- Carries battery, electronics and covers on a hand-held pipette filler. Measure s rearward from the nose axis along an arc of 390 mm radius, h above it, y across.
- Housing below ends at h = -4.5; covers stand at h = 3.
- Housing screws cross at s = 66 and 112, h = -13, between bosses 2.4 mm apart.
- Nose connector, s = 0: 13.4 mm hub, screws at y = ±10.5, 20 N upward. Cap pins, 2 mm: s = 30, y = ±10.
- The connector's key, 5 mm wide, and its hose nipple reach 13 mm behind the nose axis. At each nose screw a housing ear, 9 mm wide with its top at h = -4.5, lies between connector and frame.
- The connector's 4 mm hose passes down through the deck ahead of the cell, the housing's wires behind it.
- Cell, 37 x 25 x 6 mm, s = 66.6, with 1.5 mm foam each side, squeezed 30%.
- Cover hooks: s = 68 and 92, toes from y = ±17.7 to ±18.9, tops at h = 0.8. The cover slides back 12 mm along the tangent at s = 53, then lifts.
- Circuit board: tangent at s = 118, h = -0.8; screws 2 mm ahead, y = ±9.5.
- Speed wheel, 24 mm, axis 11 mm behind s = 118: 244° track, 220° of turn. Square to the tangent at s = 118, it lies from h = -4.4 to -1.2; the track is 1.6 mm deep in its upper face, 2.6 to 8.6 mm from its axis.
- Ethanol wipes; 30,000 a year.

Everything here refers to one arc, so I make rim, deck and battery bay as one ABS moulding. Hooks, cell and board then keep their places without adjustment.

- **Deck:** 2.2 mm thick, and 2.8 mm where the nose connector pushes up. The cap's pins and the nose screws get slots, because they run along the nose's axis, 17° off the direction in which the mould draws the holes.
- **Bay:** a flat floor, since a pouch cell shouldn't be bent over the arc. It is 27.1 mm wide: 25 mm of cell plus two pads squeezed to 1.05 mm.
- **Hooks:** four ledges hold the toes down. Windows through the deck let the mould form the ledges' undersides. Two ribs stop the rear hooks after 12 mm, where all four are free to lift.
- **Wheel:** a peg 24° wide hangs into its track, and 244° less 24° leaves the 220° of turn.
- **Housing:** two lugs reach down between the screw bosses, so the case screws hold the frame as well.

The model, in build123d:

```python
"""Rim frame. The result's origin lies on the arc at s = 118, h = 0: x rearward along the tangent there, y across, z up and square to it."""

import math
from functools import cache
from build123d import *

DRAFT = 0.6
BALL_R = 22
NOSE_TILT = 18
HEAD = Pos(-62, 0, 160) * Rot(0, NOSE_TILT, 0)
ARC_R, RIM_TOP, RIM_BOTTOM, DECK_TOP = 390, 3, -4.5, -2.3
RIM_LEDGE, RIM_WALL, RIM_ROUND, NECK_BLEND = 1.7, 3, 1.2, 7
PLAN = (-5, 136.5, 20.2, 0.26, 2.45)  # from s, to s, half width, skew, fullness


def on_rim(s, h=0):
    return HEAD * Pos(0, 0, -ARC_R) * Rot(0, math.degrees(s / ARC_R), 0) * Pos(0, 0, ARC_R + h)


BOSS_D = 4.8
PILOT_D = 1.75
SCREW_CLEAR = 2.5
LUG_THICK, LUG_WIDE = 2.4, 6.5
LUGS = [on_rim(66, -13), on_rim(112, -13)]
EAR_WIDE = 9
CAP_PINS, CAP_PIN_D = [on_rim(30, RIM_BOTTOM) * Pos(0, y) for y in (10, -10)], 2  # locate the head cap in the deck
TAIL = on_rim(118)
WHEEL_X = 11
WHEEL_D = 24
WHEEL_Z = -4.4
WHEEL_THICK = 3.2
PEG_R, PEG_ANGLE, TRACK_FLOOR = (6.4, 8.3), 12, 1.6  # the wheel's end stop
BOARD_Z = -0.8
BOARD_SCREWS = [(-2, 9.5), (-2, -9.5)]
CELL_SIZE, CELL_PAD, BAY_WALL, BAY_HIGH = (37, 25, 6), (28, 4, 1.5), 1.3, 4.3
BAY_WIDE = CELL_SIZE[1] + 2 * 0.7 * CELL_PAD[2]  # a foam strip at each side grips the cell, squeezed 30%
CELL = on_rim(66.6, DECK_TOP + 0.2)
COVER = on_rim(53)
COVER_TRAVEL = 12
HOOKS = [COVER.inverse() * on_rim(s, 0.8) for s in (68, 92)]
HOOK_LONG, HOOK_Y, HOOK_THICK, HOOK_TOE = 6, 17.7, 1.3, 1.2
PAD_Z = -5
HUB_D = 13.4
KEY_WIDE = 5
KEY_LONG = 7.5
HEAD_SCREW_Y = 10.5
NIPPLE_LONG = 5.5


def egg(turn, skew, fullness):
    """A point (along, across) of a unit egg-shaped outline."""
    c, s = math.cos(turn), math.sin(turn)
    r = (abs(c) ** fullness + abs(s) ** fullness) ** (-1 / fullness)
    return c * r, s * r * (1 + skew * c * r)


def slab(x0, x1, y0, y1, z0, z1):
    return Solid.make_box(abs(x1 - x0), abs(y1 - y0), abs(z1 - z0), Plane((min(x0, x1), min(y0, y1), min(z0, z1))))


def under(h):
    """All that lies under the rim's arc at height h."""
    return HEAD * Solid.make_cylinder(ARC_R + h, 160, Plane((0, -80, -ARC_R), (0, 0, -1), (0, 1, 0)))


@cache
def outline():
    """The right half of the white covers' outline from nose to tail, as points (s, y) with their normals."""
    start, end, half, skew, fullness = PLAN
    with BuildSketch() as plan:
        with BuildLine():
            points = [egg(math.radians(a), skew, fullness) for a in range(0, 181, 10)]
            side = Spline([(start + (end - start) * (a + 1) / 2, half * b) for a, b in points], tangents=[(0, 1), (0, -1)])
            Line(side @ 1, side @ 0)
        make_face()
        Circle(BALL_R - 0.2)
        split(bisect_by=Plane.ZX)
        fillet(plan.vertices().sort_by(Axis.Y)[-1], NECK_BLEND)
    edge = Wire([e for e in plan.edges() if e.center().Y > 1])
    up = Vector(0, 0, math.copysign(1, (edge @ 1).X))
    return sorted(((edge @ (k / 60), up.cross(edge % (k / 60))) for k in range(61)), key=lambda spot: spot[0].X)


def closed(half):
    """A smooth ring through the points of its right half."""
    right = Edge.make_spline(half, [Vector(0, half[1].Y), Vector(0, -half[-2].Y)], parameters=list(range(len(half))), scale=False)
    return Wire([right, right.mirror(Plane.XZ)])


def band():
    """The rim's outside: a drafted wall square to the arc."""
    def spot(p, z):
        h = (ARC_R + z) / math.cos(p.X / ARC_R) - ARC_R
        return (on_rim(p.X, h) * Pos(0, p.Y * (1 + (h - RIM_TOP) / 900))).position

    return Solid.make_loft([closed([spot(p + n * RIM_LEDGE, z) for p, n in outline()]) for z in (-36, 8)], ruled=True)


def tray(wall, floor):
    """The room inside the rim, drafted along the frame's own z."""
    def spot(p, n, z):
        top = (TAIL.inverse() * on_rim(p.X, RIM_TOP) * Pos(0, p.Y)).position
        return top + (n / 50 + (0, 0, 1)) * (z - top.Z)

    rings = [closed([spot(p + n * (RIM_LEDGE - wall), n, z) for p, n in outline()]) for z in (-32, 6)]
    return Solid.make_loft(rings, ruled=True) - TAIL.inverse() * under(floor)


def post(d, high, taper=DRAFT):
    """A drafted pin along z, d across at its foot."""
    return Solid.make_cone(d / 2, d / 2 - high * math.tan(math.radians(taper)), high)


def pad(long, wide, high, taper=DRAFT):
    """A drafted block along z, long x wide at its foot."""
    less = 2 * high * math.tan(math.radians(taper))
    return Solid.make_loft([Wire.make_rect(long, wide), Pos(0, 0, high) * Wire.make_rect(long - less, wide - less)], ruled=True)


def turned(points):
    """A solid of revolution about z from (radius, z) corners."""
    return Solid.revolve(Face(Wire.make_polygon([(r, 0, z) for r, z in points])), 360, Axis.Z)


def sector(r0, r1, z0, z1, half_angle):
    """Part of a ring about z, centred on x."""
    section = Face(Wire.make_polygon([(r0, 0, z0), (r1, 0, z0), (r1, 0, z1), (r0, 0, z1)]))
    return Rot(0, 0, -half_angle) * Solid.revolve(section, 2 * half_angle, Axis.Z)


def hook_places():
    """The heel of each of the cover's hooks, in the cover's axes, with y pointing outward."""
    return [Pos(hook.position) * Rot(0, 0, turn) * Pos(0, HOOK_Y) for hook in HOOKS for turn in (0, 180)]


def ledge_windows():
    """The rooms for the hooks' toes, open through the deck, in the frame's axes."""
    places = [TAIL.inverse() * COVER * place * Pos(0, HOOK_TOE / 2) for place in hook_places()]
    return [Pos(place.position) * Pos(0, 0, -7) * pad(HOOK_LONG + 0.6, HOOK_TOE + 0.6, 9) & place * slab(-9, 9, -9, 9, -9, 0.25) for place in places]


def wheel_pocket():
    return Pos(WHEEL_X, 0, WHEEL_Z + WHEEL_THICK + 0.3) * Rot(180, 0, 0) * post(WHEEL_D + 0.8, 6, -1)


here = TAIL.inverse()
with BuildPart() as frame:
    add(here * ((band() & under(RIM_TOP)) - under(RIM_BOTTOM)))
    fillet(frame.faces().filter_by(GeomType.CYLINDER).sort_by(Axis.Z)[-1].edges(), RIM_ROUND)
    add(tray(RIM_WALL, DECK_TOP), mode=Mode.SUBTRACT)
    seat = HEAD * turned([(0, PAD_Z), (17.4, PAD_Z), (18.4, -3.6), (14, DECK_TOP + 0.1), (0, DECK_TOP + 0.1)])  # of the connector
    add(here * (seat - HEAD * slab(-EAR_WIDE / 2 - 0.5, EAR_WIDE / 2 + 0.5, -30, 30, -9, RIM_BOTTOM + 0.5)))
    with BuildSketch(Plane((here * HEAD * Pos(0, 0, -3.6)).position)):  # keyhole and screw holes
        SlotCenterToCenter(1, HUB_D + 0.5)
        Rectangle(KEY_LONG + NIPPLE_LONG + 0.8, KEY_WIDE + 0.4, align=(Align.MIN, Align.CENTER))
        with GridLocations(0, 2 * HEAD_SCREW_Y, 1, 2):
            SlotCenterToCenter(0.9, SCREW_CLEAR)
    extrude(amount=8, both=True, mode=Mode.SUBTRACT)
    with BuildSketch(*[Plane((here * pin * Pos(0, 0, (DECK_TOP - RIM_BOTTOM) / 2)).position) for pin in CAP_PINS]):
        SlotCenterToCenter(0.8, CAP_PIN_D + 0.2)
    extrude(amount=3, both=True, mode=Mode.SUBTRACT)
    for s, y, size in ((35.5, -1.5, (19, 9)), (91.5, 6, (7.6, 12))):  # ways for hose and wires
        with BuildSketch(Plane((here * on_rim(s, DECK_TOP) * Pos(0, y)).position)):
            RectangleRounded(*size, 2)
        extrude(amount=6, both=True, mode=Mode.SUBTRACT)
    long = CELL_SIZE[0] + 0.6
    bay = Pos((here * CELL * Pos(0, 0, BAY_HIGH / 2)).position) * Pos(0, 0, -8)  # walls all round the cell, and a flat floor
    add(bay * pad(long + 2 * BAY_WALL + 0.4, BAY_WIDE + 2 * BAY_WALL + 0.2, 16) & here * CELL * slab(-30, 30, -20, 20, -1.6, BAY_HIGH))
    add(bay * pad(long, BAY_WIDE - 0.2, 16, -DRAFT) & here * CELL * slab(-30, 30, -20, 20, 0, 9), mode=Mode.SUBTRACT)
    for place in hook_places():  # ledges for the cover's hooks, and ribs that guide their toes
        add(Pos((here * COVER * place * Pos(0, 1.7)).position) * Pos(0, 0, -4) * pad(HOOK_LONG, 3, 5.5))
        add(Pos((here * COVER * Pos(COVER_TRAVEL - 2, 0) * place * Pos(0, HOOK_TOE + 1.2)).position) * Pos(0, 0, -5) * pad(1.5, 2, 5))
    for place in hook_places()[2:]:  # the rear hooks stop here
        add(Pos((here * COVER * Pos(COVER_TRAVEL + HOOK_LONG / 2, 0) * place * Pos(0, 0.5, -HOOK_THICK)).position) * Pos(0.8, 0, -4) * pad(1.5, 3.6, 4.7))
    add([*ledge_windows(), wheel_pocket()], mode=Mode.SUBTRACT)
    add(Pos(WHEEL_X, 0, WHEEL_Z) * sector(*PEG_R, TRACK_FLOOR + 0.4, WHEEL_THICK + 1, PEG_ANGLE))
    with Locations(*[(x, y, BOARD_Z) for x, y in BOARD_SCREWS]):
        add(turned([(0, 0), (BOSS_D / 2, 0), (BOSS_D / 2 + 0.1, -2.6), (BOSS_D / 2, -5.8), (0, -5.8)]))
        Hole(PILOT_D / 2, 7)
    for lug in LUGS:  # the case screws pass through these
        with Locations((here * lug).position):
            add(Pos(0, 0, -LUG_WIDE / 2) * pad(LUG_WIDE, LUG_THICK - 0.12, 13.2, -DRAFT))
            Cylinder(SCREW_CLEAR / 2 - 0.1, 4, rotation=(90, 0, 0), mode=Mode.SUBTRACT)

result = frame.part
```
